Over the belt where sacks are filled, a cross-beam joins two sheet-metal posts and carries the operator's two 22 mm push buttons, stop and start, on its downstream face. The posts stand from 400 to 595 mm either side of the belt's middle, measure 130 mm along the belt and end 1,263 mm above the floor; moving parts beneath reach 1,030 mm, and the buttons need 45 mm of depth behind the face. Expect an operator to lean on the middle with 500 N, and count on 30 beams a year.

A channel that opens downwards does the whole job: it drops over both posts, hides the leads and is stiff for its weight. I fold it from 2 mm DC01, 1,196 mm long, 215 mm along the belt and 120 mm deep. The ends stay open for separate plates, because closing them by folding would clash with the large bends.

Its top lies on the posts and its lower edges end at 1,145 mm, 115 mm above the moving parts. The bends have a 20 mm inside radius, so the operator leans on a round edge.

Leaning with 500 N on the 800 mm between the posts gives 100 N m. On a section modulus of about 15,200 mm³ that is under 7 MPa.

Both 22.5 mm button holes are at 1,190 mm, 285 and 365 mm from the middle. There the button bodies clear the post, and 80 mm between them keeps a hand on stop away from start.

The part in build123d (millimetres):

```python
"""Bag hood."""

from functools import cache
from build123d import *

def about(half, middle=0):
    return (middle - half, middle + half)


RIGHT = (1, 0, 0)
BACK = (0, 1, 0)
UP = (0, 0, 1)
WAY = {"x": RIGHT, "y": BACK, "z": UP}
BEND_R = 3
STOP_HOLE = 22.5
HOOD_T, HOOD_R = 2, 20
HOOD_1 = (600, (-125, 90), (1145, 1265))
HOOD_BUTTONS = {"bag stop": (-365, 1190), "bag start": (-285, 1190)}  # on the hood's far face, where the operator stands


def across(axis, level):
    return {"x": Plane.YZ.offset(level), "y": Plane.XZ.offset(-level), "z": Plane.XY.offset(level)}[axis]


def prism(axis, span, sketch, mode=Mode.ADD):
    extrude(across(axis, min(span)) * sketch, amount=abs(span[1] - span[0]), dir=WAY[axis], mode=mode)


def boss(axis, span, d, points=((0, 0),), mode=Mode.ADD):
    with BuildSketch() as circles:
        with Locations(*points):
            Circle(d / 2)
    prism(axis, span, circles.sketch, mode)


def drill(axis, span, d, points=((0, 0),)):
    if points:
        boss(axis, span, d, points, Mode.SUBTRACT)


def fold(axis, span, path, t, radius=BEND_R):
    """Bent sheet: one face follows the path, and the metal lies to its left."""
    points = [Vector(p) for p in path]
    ways = [(b - a).normalized() for a, b in zip(points, points[1:])]
    normals = [Vector(-w.Y, w.X) for w in ways]
    mitres = [normals[0], *((a + b) / (1 + a.dot(b)) for a, b in zip(normals, normals[1:])), normals[-1]]
    others = [p + m * t for p, m in zip(points, mitres)]
    with BuildSketch() as section:
        Polygon(*points, *reversed(others), align=None)
        for k in range(1, len(points) - 1):
            outer, inner = (points[k], others[k]) if ways[k - 1].cross(ways[k]).Z > 0 else (others[k], points[k])
            fillet(section.vertices().sort_by_distance(outer)[0], radius + t)
            fillet(section.vertices().sort_by_distance(inner)[0], radius)
    prism(axis, span, section.sketch)


def wall(level):
    return about(10, level)


def hood_features(hood):
    half, (near, far), (low, high) = hood
    fold("y", about(half - HOOD_T), [(far, low), (far, high), (near, high), (near, low)], HOOD_T, HOOD_R)


@cache
def make_bag_hood():
    with BuildPart() as p:
        hood_features(HOOD_1)
        drill("x", wall(HOOD_1[1][1]), STOP_HOLE, list(HOOD_BUTTONS.values()))
    return p.part


result = make_bag_hood()
```
